Sixteen tool signals, 24 V, cross a tool changer through this block on the side of its body. Origin: middle of the body's flat, at the coupling face; x to the right, seen from outside, y outward, z towards the tool.

- Flat: M4 screws in 5.5 mm steel sleeves at x/z ±24.8/−8 and ±29.5/−30; 3 mm locating holes, 4 deep, at ±12/−3.2; foam gasket 48.6 wide, z −5.7 to −36.3, to be pressed all round.
- Probes: 3 mm barbed sleeves, collars seated at z −5.5, 4.3 mm heads up to z −1.2. Rows of 5, 6, 5 at y 8.6, 13.7, 18.8; pitch 7.6. Guard them.
- Receptacle facing outward, at z −20: 19 mm hole, 32 mm flange, 2.9 mm tapping screws on a 26 mm square. It stands out 11.5 mm and is tugged with 100 N.
- Grommet underneath, x 8, y 8: 5 mm hole, 1.5 mm wall.
- Room inside for twenty wires.
- Stay below the coupling face. Oil, dust. 500 yearly.

A thin-walled insulating box with this many holes suits moulding, even at 500 a year. PBT-GF30 V0 is stiff, stands oil and resists flame. The mould has one slide, for the top. The probe holes are reamed afterwards, to suit the press fit, and the grommet's hole and seat are drilled, the seat to thin the wall there.

Walls are 2.5 mm, with 0.75° of draft. The box is open towards the flat, and its rim presses the gasket. The probes stand in a tray 3 mm deep, their tips 0.2 mm below its edge. The deck under them is just over 4 mm thick, which leaves about 2.8 mm below their collars for the barbs to bite.

The nose ends 38.5 mm out, so the tug acts at 50 mm: 5 N m. Tugged up, each low ear holds 86 N; tugged down, each upper screw 93. Two long lugs carry the upper screws, and front pockets core them to avoid thick plastic. Two moulded pegs locate the block before it is screwed on.

CAD program (CadQuery, mm):

```python
"""Contact housing. Origin, x and z are the brief's, but outward is -y here."""

import math
import cadquery as cq

BLOCK_W, BLOCK_TOP, LUG_L, LUG_ROUND, LUG_END_ROUND = 58, -1, 33.5, 3, 0.8
LUG_BOTTOM, BOX_W, BOX_L, BLOCK_BOTTOM, WALL, DRAFT = -13.5, 48, 23.5, -36, 2.5, 0.75
NOSE_W, NOSE_L, NOSE_ROOF, NOSE_START = 32, 38.5, -8, 22.5
TRAY_W, TRAY_FROM, TRAY_TO, TRAY_CORNER, TRAY_Z = 45, 3.5, 22, 3, -4  # guards the probes, and takes the tool's contact pad
DECK_T, ROOM_BEVEL = 4, 5  # the room's upper corners keep clear of the lugs' sleeves
RIBS, RIB_PITCH, RIB_T = 3, 6, 1.1
DIMPLE_X, DIMPLE_Y, DIMPLE_D, DIMPLE_L = 11.5, -25, 2, 0.2
LUG_SCREW_X = 24.8
LUG_SCREW_Z = -8
SLEEVE_HOLE = 5.6
SLEEVE_DRAFT = 0.5
EAR_X = 29.5
EAR_Z = -30
EAR_W = 10
EAR_T = 4
LUG_POCKET_X, LUG_POCKET_Z, LUG_POCKET_W, LUG_POCKET_H, LUG_POCKET_L = 18.9, -7.3, 2.4, 7.5, 10  # cores the lug
BLOCK_PEG_X, BLOCK_PEG_Z, BLOCK_PEG_D, BLOCK_PEG_L = 12, -3.2, 3, 3
PROBE_PITCH, PROBE_ROW, PROBE_ROWS, PROBE_FIRST = 7.6, 5.1, (5, 6, 5), 8.6
PROBE_POCKET_D, PROBE_POCKET_L = 5, 1.5
PROBE_D = 3
SOCKET_Z = -20
SOCKET_SCREW_PITCH = 26
SOCKET_HOLE = 19
SOCKET_BOSS_D, SOCKET_BOSS_L, SOCKET_BOSS_ROUND, SOCKET_PILOT = 6, 7.5, 2, 2.3
GROMMET_X, GROMMET_Y, GROMMET_Z, GROMMET_SEAT_D = 8, -8, -35.2, 11  # a spot face thins the wall to suit the grommet


def tan(angle):
    return math.tan(math.radians(angle))


def chamfered(corners):
    """The points of an outline whose corners are (r, z), or (r, z, chamfer)."""
    points = []
    for k, (r, z, *size) in enumerate(corners):
        for other in (corners[k - 1], corners[(k + 1) % len(corners)]) if size else ():
            part = size[0] / math.dist((r, z), other[:2])
            points.append((r + (other[0] - r) * part, z + (other[1] - z) * part))
        points += [] if size else [(r, z)]
    return points


LUGS, EARS = [(side * LUG_SCREW_X, LUG_SCREW_Z) for side in (-1, 1)], [(side * EAR_X, EAR_Z) for side in (-1, 1)]
PROBES = [((k - (count - 1) / 2) * PROBE_PITCH, -PROBE_FIRST - row * PROBE_ROW) for row, count in enumerate(PROBE_ROWS) for k in range(count)]
SOCKET_SCREWS = [(x * SOCKET_SCREW_PITCH / 2, z * SOCKET_SCREW_PITCH / 2) for z in (1, -1) for x in (-1, 1)]


def drafted(width, top, bottom, radius, start, end, flat_top=False, bevel=0):
    """A bar along -y with round lower corners, and a bevel on the upper ones; it has these sizes at its end, and grows by the draft toward the flat."""
    outlines = []
    for depth in (start, end):
        more = (end - depth) * tan(DRAFT)
        half, high, low = width / 2 + more, top + (0 if flat_top else more), bottom - more
        corners = [(-half, high, bevel), (-half, low), (half, low), (half, high, bevel)]
        points = chamfered([corner if bevel else corner[:2] for corner in corners])
        face = cq.Face.makeFromWires(cq.Wire.makePolygon([cq.Vector(x, -depth, z) for x, z in points], close=True))
        outlines.append(face.fillet2D(radius, [v for v in face.Vertices() if v.Z < low + 1]).outerWire())
    return cq.Solid.makeLoft(outlines, True)


def core_pin(x, z, d, tip, root, draft=DRAFT):
    """A round pin along y with draft, d across at its tip; tip and root are depths from the flat."""
    length = abs(tip - root)
    return cq.Solid.makeCone(d / 2, d / 2 + length * tan(draft), length, cq.Vector(x, -tip, z), cq.Vector(0, tip - root, 0))


def sunk(outline, floor, draft):
    """A pocket with that outline at its floor, opening upward through the housing's top."""
    height = 1 - floor
    low = cq.Wire.makePolygon([cq.Vector(x, y, floor) for x, y in outline], close=True)
    high = low.offset2D(height * tan(draft), "intersection")[0].translate(cq.Vector(0, 0, height))
    return cq.Solid.makeLoft([low, high], True)


def housing_channel():
    """The gap between the two lugs, with round shoulders."""
    x, lean = NOSE_W / 2 - 0.3, (BLOCK_TOP - NOSE_ROOF) * tan(DRAFT)
    half = [(x, NOSE_ROOF), (x + lean, BLOCK_TOP), (x + 4, BLOCK_TOP), (x + 4, 0)]
    side_view = [(-NOSE_START, NOSE_ROOF), (-NOSE_START - NOSE_ROOF * tan(DRAFT), 0), (-NOSE_L, 0), (-NOSE_L, NOSE_ROOF)]
    return (
        cq.Workplane("XZ")
        .polyline(half + [(-x, z) for x, z in half[::-1]])
        .close()
        .extrude(NOSE_L)
        .edges("|Y")
        .filter(lambda e: abs(e.Center().z - BLOCK_TOP) < 0.01 and abs(e.Center().x) < x + 1)
        .fillet(LUG_ROUND - 0.5)
        .intersect(cq.Workplane("YZ").polyline(side_view).close().extrude(NOSE_W, both=True))
    )


def housing_lugs():
    """The probe deck with its two lugs."""
    return (
        cq.Workplane(obj=drafted(BLOCK_W - 0.4, BLOCK_TOP, LUG_BOTTOM, LUG_ROUND, 0, LUG_L, flat_top=True))
        .edges(">Z")
        .edges("<X or >X")
        .fillet(LUG_ROUND)
        .cut(housing_channel())
        .edges("<Y")
        .fillet(LUG_END_ROUND)
    )


def housing_boss(x):
    """A boss for one of the receptacle's upper screws."""
    return (
        cq.Workplane("XY", origin=(x, -NOSE_L, NOSE_ROOF))
        .rect(SOCKET_BOSS_D - 0.2, 2 * SOCKET_BOSS_L)
        .extrude(TRAY_Z - NOSE_ROOF, taper=DRAFT)
        .edges(">Z")
        .edges("|Y")
        .fillet(SOCKET_BOSS_ROUND)
    )


def housing_skin():
    """The housing's outside: what the cavity and the top slide give it."""
    x, c, rib_h = TRAY_W / 2, TRAY_CORNER, TRAY_Z - NOSE_ROOF
    half_tray = [(x - c, -TRAY_FROM), (x, -TRAY_FROM - c), (x, c - TRAY_TO), (x - c, -TRAY_TO), (x - c - 1, -TRAY_TO - 0.6), (NOSE_W / 2 - 1, -TRAY_TO - 2)]
    ears = cq.Workplane("XZ", origin=(0, 0, EAR_Z)).slot2D(2 * EAR_X + EAR_W, EAR_W).extrude(EAR_T, taper=DRAFT)
    skin = (
        housing_lugs()
        .union(drafted(BOX_W, NOSE_ROOF, BLOCK_BOTTOM, LUG_ROUND + 1, 0, BOX_L, flat_top=True))
        .union(drafted(NOSE_W, NOSE_ROOF, BLOCK_BOTTOM + 0.3, LUG_ROUND, 1, NOSE_L, flat_top=True))
        .union(ears)
        .cut(sunk([(-x, y) for x, y in half_tray] + half_tray[::-1], TRAY_Z, 4))
    )
    for side in (-1, 1):
        place = cq.Vector(side * DIMPLE_X, DIMPLE_Y, NOSE_ROOF - DIMPLE_L)
        skin = skin.cut(cq.Solid.makeCone(DIMPLE_D / 2 - DIMPLE_L, DIMPLE_D / 2, DIMPLE_L, place, cq.Vector(0, 0, 1)))
    section = cq.Sketch().rarray(RIB_PITCH, 1, RIBS, 1).trapezoid(RIB_T + 2 * rib_h * tan(2), rib_h, 88)
    ribs = (
        cq.Workplane("XZ", origin=(0, 0.5 - NOSE_START, NOSE_ROOF + rib_h / 2))
        .placeSketch(section)
        .extrude(NOSE_L - NOSE_START + 0.5)
    )
    skin = skin.union(ribs)
    for screw_x, _ in SOCKET_SCREWS[:2]:
        skin = skin.union(housing_boss(screw_x))
    return skin.cut(cq.Workplane("XZ", origin=(0, -NOSE_L, 0)).rect(2 * BLOCK_W, 2 * BLOCK_W).extrude(BLOCK_W))


def housing_room():
    """The room for the wires, open toward the flat, with the receptacle's hole."""
    room = cq.Workplane(
        obj=drafted(BOX_W - 2 * WALL, TRAY_Z - DECK_T - 0.4, BLOCK_BOTTOM + WALL, LUG_ROUND - 1, -1, BOX_L - WALL, bevel=ROOM_BEVEL)
    ).union(drafted(NOSE_W - 2 * WALL, NOSE_ROOF - WALL, BLOCK_BOTTOM + WALL + 0.3, 1, BOX_L - WALL - 1, NOSE_L - WALL))
    for x, z in SOCKET_SCREWS[2:]:
        room = room.cut(core_pin(x, SOCKET_Z + z, SOCKET_BOSS_D - 0.6, NOSE_L - SOCKET_BOSS_L - 1, NOSE_L))
    return room.union(core_pin(0, SOCKET_Z, SOCKET_HOLE, NOSE_L, NOSE_L - WALL - 0.5))


def housing_rear_pins():
    return [core_pin(x, z, SLEEVE_HOLE, tip, -1, SLEEVE_DRAFT) for places, tip in ((LUGS, LUG_L), (EARS, EAR_T)) for x, z in places]


def housing_front_pins():
    """Holes and pockets that the cavity forms from the front."""
    length = LUG_POCKET_L + 1
    more = 2 * length * tan(DRAFT)
    pockets = [
        cq.Workplane("XZ", origin=(side * LUG_POCKET_X, LUG_POCKET_L - LUG_L, LUG_POCKET_Z))
        .rect(LUG_POCKET_W, LUG_POCKET_H)
        .workplane(offset=length)
        .rect(LUG_POCKET_W + more, LUG_POCKET_H + more)
        .loft(ruled=True)
        for side in (-1, 1)
    ]
    return [*(core_pin(x, SOCKET_Z + z, SOCKET_PILOT, NOSE_L - SOCKET_BOSS_L + 1, NOSE_L + 1) for x, z in SOCKET_SCREWS), *pockets]


def housing_pegs():
    return [core_pin(s * BLOCK_PEG_X, BLOCK_PEG_Z, BLOCK_PEG_D - 0.15, -BLOCK_PEG_L, 0) for s in (-1, 1)]


GROMMET_HOLE = 5  # hole in the panel

housing = housing_skin()
for peg in housing_pegs():
    housing = housing.union(peg)
for core in [housing_room(), *housing_rear_pins(), *housing_front_pins()]:
    housing = housing.cut(core)
housing = (
    housing.copyWorkplane(cq.Workplane("XY", origin=(0, 0, TRAY_Z)))
    .pushPoints(PROBES)
    .cboreHole(PROBE_D, PROBE_POCKET_D, PROBE_POCKET_L, DECK_T + ROOM_BEVEL)
)
grommet = cq.Workplane("XY", origin=(GROMMET_X, GROMMET_Y, GROMMET_Z))
housing = housing.cut(grommet.circle(GROMMET_HOLE / 2).extrude(WALL, both=True))
housing = housing.cut(
    cq.Workplane("XY", origin=(GROMMET_X, GROMMET_Y, GROMMET_Z)).circle(GROMMET_SEAT_D / 2).extrude(-WALL)
)

result = housing
```
